Outside each seal of a bearing that works in dust and rain, this part turns with the inner ring at up to 1,500 rpm and throws dirt and water off before they reach the rubber. It sits on a ground land of 52 h6 and must stay there without further fixing; from the plane of the balls, the seal's rubber reaches to 9.2 mm, the outer ring's face is at 10.5 mm with a recess of 71.2 mm in it, and the land is free up to 17 mm. Nothing may rub on the outer ring, and 400,000 are needed a year.

It's one pressing of 0.6 mm DC01: a ring is blanked, the edge of its hole is drawn up into a hub, and the piece is blackened.

The disc is 70.4 mm across, which leaves 0.4 mm to the recess. Set at 9.7 mm, it lies 0.2 mm below the outer ring's face and clear of the rubber. Grease fills these narrow gaps and helps to keep dirt out.

The hub holds by its press fit. Its bore is 51.92 mm and the punch keeps it within 0.04 mm, so on a 52 h6 land it's always 0.02 to 0.12 mm tight. The inside of the bend has a radius of 1.8 mm, three thicknesses, so the edge draws up without tearing. That leaves 2.8 mm of straight hub to grip. At 5.2 mm in all, it ends at 14.9 mm, well within the free land.

The part in FreeCAD (millimetres):

```python
"""Slinger. z = 0 is the disc's face towards the seal, 9.7 mm from the plane of the balls; the hub points away from the balls, along +z."""

import math

import FreeCAD as App
import Part
from FreeCAD import Vector

LAND_D = 52
SLINGER_D, SLINGER_T, SLINGER_HEIGHT, SLINGER_BEND_R, SLINGER_GRIP = 70.4, 0.6, 5.2, 1.8, 0.08
SLINGER_BORE_D = LAND_D - SLINGER_GRIP

hub = SLINGER_BORE_D / 2
rim = SLINGER_D / 2
outer_r = SLINGER_BEND_R + SLINGER_T
bend = Vector(hub + outer_r, 0, outer_r)  # common centre of both bend radii
diagonal = Vector(-math.sqrt(0.5), 0, -math.sqrt(0.5))

p1 = Vector(hub, 0, outer_r)
p2 = Vector(hub, 0, SLINGER_HEIGHT)
p3 = Vector(hub + SLINGER_T, 0, SLINGER_HEIGHT)
p4 = Vector(hub + SLINGER_T, 0, outer_r)
p5 = Vector(hub + outer_r, 0, SLINGER_T)
p6 = Vector(rim, 0, SLINGER_T)
p7 = Vector(rim, 0, 0)
p8 = Vector(hub + outer_r, 0, 0)

section = Part.Wire([
    Part.LineSegment(p1, p2).toShape(),
    Part.LineSegment(p2, p3).toShape(),
    Part.LineSegment(p3, p4).toShape(),
    Part.Arc(p4, bend + diagonal * SLINGER_BEND_R, p5).toShape(),
    Part.LineSegment(p5, p6).toShape(),
    Part.LineSegment(p6, p7).toShape(),
    Part.LineSegment(p7, p8).toShape(),
    Part.Arc(p8, bend + diagonal * outer_r, p1).toShape(),
])
slinger = Part.Face(section).revolve(Vector(0, 0, 0), Vector(0, 0, 1), 360)

result = slinger
Part.show(result)
```
